Design the core that carries an insect lantern's grid: two 0.5 mm wires at 700 V, side by side, 2 to 4 mm apart. Heights are from its seat on the cage, angles from the cage's key.

- Key: 4 mm rib, outside radius 24.5, up to 1.5. Above it the port plug's rubber anchor, 4 mm thick, 2.8 to 6.8 up, reaches in to radius 21.2; the foot passes it on the way down.
- Below the seat: bore 34.65 mm at an O-ring 32 x 1.5, 2.2 down. Switch board's back 5.7 down; 2.2 mm screws at (6.5, 0) and at radius 12.5, ±112°, reach 0.2 up. A plug 8 x 3.2 mm passes upward; its leads rise at 180°, radius 10.1.
- Inside: reflector cone, 25.8 mm across at 1.5, 39.7 at 64.5; 2.2 mm key notch at 90°.
- Top: main board, 75.6 mm across, at 77.5; screws at radius 32, from 22.5° every 90°. Wires enter it at radius 24, 22.5° and 202.5°.
- Dome's bore 77.56 mm round an O-ring 75 x 1.5, at 74.5.

Ultraviolet light comes down from the board. Cage inside: radius 28.5 at the seat, 41 at the top. Load 9 N on the lower screws. Rain, V-0, four slides; 100,000 yearly.

Light has to pass through the part that insulates the grid, so it is one clear moulding in polycarbonate V-0. The core forms tray and column; four slides, parting on four of the ribs, form notches and seal grooves.

The column has a 1.6 mm wall and widens upward round the reflector, which gives the core its draft. Eight ribs stand 4.8 mm out, each with 18 notches 3.4 mm apart. The wires take alternate notches, with 2.9 mm between them, and 2.8 mm where they step up together. Slits in the foot hold their starts. At the top, two sleeves lead them up to the board, apart from the dry room's other contents. In each sleeve a drop of sealant has to close the 1 mm hole round the wire against rain.

Both O-ring grooves are 2.1 mm wide, with floors of 32.3 and 75.2 mm. That leaves 1.18 mm for the 1.5 mm cord, a squeeze of 21 to 22%. Bosses of 4.5 mm with 1.9 mm pilot holes take the thread-forming screws. A slot in the foot fits the cage's rib, and a 2 mm lug keys the reflector.

The model, in FreeCAD:

```python
"""Former. Its seat on the cage is at z = 18.5 (WELL_Z1), not at 0; the cage's key is on +X."""

import FreeCAD as App
import Part
from FreeCAD import Vector
from math import cos, radians, sin, tan

DRAFT = 0.6
PLAY = 0.2
WELL_R = 19
WELL_BORE = 17.2
WELL_Z1 = 18.5
STOP_W = 4
FOOT_R, FOOT_Z, TRAY_Z = 28.2, 20, 83
COLUMN_R, COLUMN_SLOPE, SKIN = 14.6, 0.11, 1.6
RIBS, RIB_OUT, RIB_T = 8, 4.8, 1.6
BAY = 360 / RIBS
NOTCHES, NOTCH_Z, NOTCH_PITCH, NOTCH_DEEP = 18, 23.6, 3.4, 1.2
WIRE_D = 0.5
WIRE_SLIT = (-18.5, 10)
LEAD_R = 24
SLEEVE_BORE = 3
SLEEVE_D = 5.6
TRAY_R, TRAY_IN, SPIGOT_Z = 38.5, 36.3, 14
SEAL_W = 2.1
FOOT_SEAL_R, FOOT_SEAL_Z, TRAY_SEAL_R, TRAY_SEAL_Z = 16.15, 16.3, 37.6, 93
LUG_W, LUG_H = 2, 2  # keeps the reflector from turning
BOARD_T = 1.6
SWITCH_BOARD_Z = 11.2
MAIN_Z = 96
BOARD_TURN = BAY / 2  # the wires rise midway between two ribs
POST_R = 32
POST_D = 4.5
PILLAR_X = 6.5
PILLAR_R = 12.5
PILLAR_ANGLE = 112
SCREW_L = 9.5
PILOT_D = 1.9
PILOT_L = SCREW_L - BOARD_T + 0.6
SEAT_T = 2
HARNESS_R = 10.1
PLUG_WAY = (9.5, 4)  # passes a five-way PicoBlade plug, 8 x 3.2


def polar(r, angle):
    return r * cos(radians(angle)), r * sin(radians(angle))


def column_r(z, out=0):
    """The former's radius at height z, out from its skin."""
    return COLUMN_R + (z - FOOT_Z) * COLUMN_SLOPE + out


NOTCH_LEVELS = [NOTCH_Z + k * NOTCH_PITCH for k in range(NOTCHES)]
PILLARS = [(PILLAR_X, 0), polar(PILLAR_R, PILLAR_ANGLE), polar(PILLAR_R, -PILLAR_ANGLE)]
POSTS = [polar(POST_R, BOARD_TURN + 90 * k) for k in range(4)]  # for the screws through the main board
WIRE_LEADS = [polar(LEAD_R, BOARD_TURN + a) for a in (0, 180)]


def polygon_face(points):
    return Part.Face(Part.makePolygon(points + points[:1]))


def grid_rib():
    low, high = FOOT_Z - 0.5, TRAY_Z + 0.5
    across = Vector(0, 2 * RIB_T, 0)
    side = polygon_face([
        Vector(column_r(low, -0.5), -RIB_T, low),
        Vector(column_r(low, RIB_OUT), -RIB_T, low),
        Vector(column_r(high, RIB_OUT), -RIB_T, high),
        Vector(column_r(high, -0.5), -RIB_T, high),
    ]).extrude(across)
    notches = []
    for z in NOTCH_LEVELS:
        r = column_r(z, RIB_OUT - NOTCH_DEEP)
        corners = [Vector(r + x, -RIB_T, z + y) for x, y in ((0, -0.4), (2, -1), (2, 1), (0, 0.4))]
        notches.append(polygon_face(corners).extrude(across))
    plan = polygon_face([
        Vector(COLUMN_R - 1, -RIB_T / 2, 0),
        Vector(FOOT_R, -RIB_T / 2 + 0.16, 0),
        Vector(FOOT_R, RIB_T / 2 - 0.16, 0),
        Vector(COLUMN_R - 1, RIB_T / 2, 0),
    ]).extrude(Vector(0, 0, MAIN_Z))
    return side.common(plan).cut(notches)


def pins(places, z, d, length, taper=0):
    """Round pins of diameter d at the places, from height z."""
    height = abs(length)
    axis = Vector(0, 0, 1 if length > 0 else -1)
    if taper == 0:
        return [Part.makeCylinder(d / 2, height, Vector(x, y, z), axis) for x, y in places]
    end_r = d / 2 - height * tan(radians(taper))
    return [Part.makeCone(d / 2, end_r, height, Vector(x, y, z), axis) for x, y in places]


def groove(r, floor, z):
    return [(r, z - SEAL_W / 2), (floor, z - SEAL_W / 2), (floor, z + SEAL_W / 2), (r, z + SEAL_W / 2)]


spigot, deck = WELL_BORE - 0.1, TRAY_Z + SKIN
outline = [
    (0, WELL_Z1), (spigot - 2.5, WELL_Z1), (spigot - 2.4, SPIGOT_Z), (spigot, SPIGOT_Z), *groove(spigot, FOOT_SEAL_R, FOOT_SEAL_Z),
    (spigot, WELL_Z1), (WELL_R + 0.2, WELL_Z1), (FOOT_R, WELL_Z1 + 0.15), (FOOT_R, FOOT_Z), (column_r(FOOT_Z + 0.2), FOOT_Z + 0.2),
    (column_r(TRAY_Z), TRAY_Z), (TRAY_R, TRAY_Z + 0.25), *groove(TRAY_R, TRAY_SEAL_R, TRAY_SEAL_Z), (TRAY_R, MAIN_Z),
    (TRAY_IN, MAIN_Z), (TRAY_IN - 0.15, deck), (column_r(deck, -SKIN), deck), (column_r(FOOT_Z, -SKIN), FOOT_Z), (0, FOOT_Z),
]
section = polygon_face([Vector(r, 0, z) for r, z in outline])
former = section.revolve(Vector(0, 0, 0), Vector(0, 0, 1), 360)
corners = [
    e for e in former.Edges
    if isinstance(e.Curve, Part.Circle) and e.Curve.Radius < TRAY_IN - 0.1 and e.Curve.Center.z > FOOT_Z + 0.1
]
former = former.makeFillet(0.6, corners)

rib = grid_rib()
former = former.fuse([rib.rotated(Vector(0, 0, 0), Vector(0, 0, 1), k * BAY) for k in range(RIBS)])

for places, root, tip, pilot in ((PILLARS, WELL_Z1, SWITCH_BOARD_Z + BOARD_T, PILOT_L - SEAT_T), (POSTS, deck, MAIN_Z, -PILOT_L)):  # screw bosses
    former = former.fuse(pins(places, tip, POST_D, root - tip, -DRAFT))
    former = former.cut(pins(places, tip, PILOT_D, pilot, DRAFT))

lug = Part.makeBox(LUG_W, 4, LUG_H, Vector(-LUG_W / 2, COLUMN_R - 3 - 4 / 2, FOOT_Z))
former = former.fuse(lug)

# passes the port plug's anchor and takes the cage's rib
anchor_w = STOP_W + 2 * PLAY
anchor_way = Part.makeBox(15, anchor_w, 2, Vector(FOOT_R - 15 / 2, -anchor_w / 2, WELL_Z1))
# for the harness
harness_way = Part.makeBox(PLUG_WAY[1], PLUG_WAY[0], 2, Vector(-HARNESS_R - 0.5, -PLUG_WAY[0] / 2, WELL_Z1))
uprights = [e for e in harness_way.Edges if abs(e.Vertexes[0].Z - e.Vertexes[1].Z) > 1]
harness_way = harness_way.makeFillet(1, uprights)
# for the wires' starts
slit_start = Vector(WIRE_SLIT[0] + WIRE_D / 2, WIRE_SLIT[1], WELL_Z1)
wire_slit = polygon_face([
    slit_start + Vector(x, y, 0) for x, y in ((0, -WIRE_D), (0, WIRE_D), (-10, 0.8), (-10, -0.8))
]).extrude(Vector(0, 0, 2))
former = former.cut([
    anchor_way,
    harness_way,
    wire_slit,
    wire_slit.rotated(Vector(0, 0, 0), Vector(0, 0, 1), 180),
])

# the wires' sleeves
former = former.fuse(pins(WIRE_LEADS, MAIN_Z, SLEEVE_D, deck - MAIN_Z, -DRAFT))
former = former.cut(pins(WIRE_LEADS, MAIN_Z, SLEEVE_BORE + 0.3, deck - MAIN_Z, DRAFT))
former = former.cut(pins(WIRE_LEADS, deck, 2 * WIRE_D, -2))

result = former.removeSplitter()
Part.show(result)
```
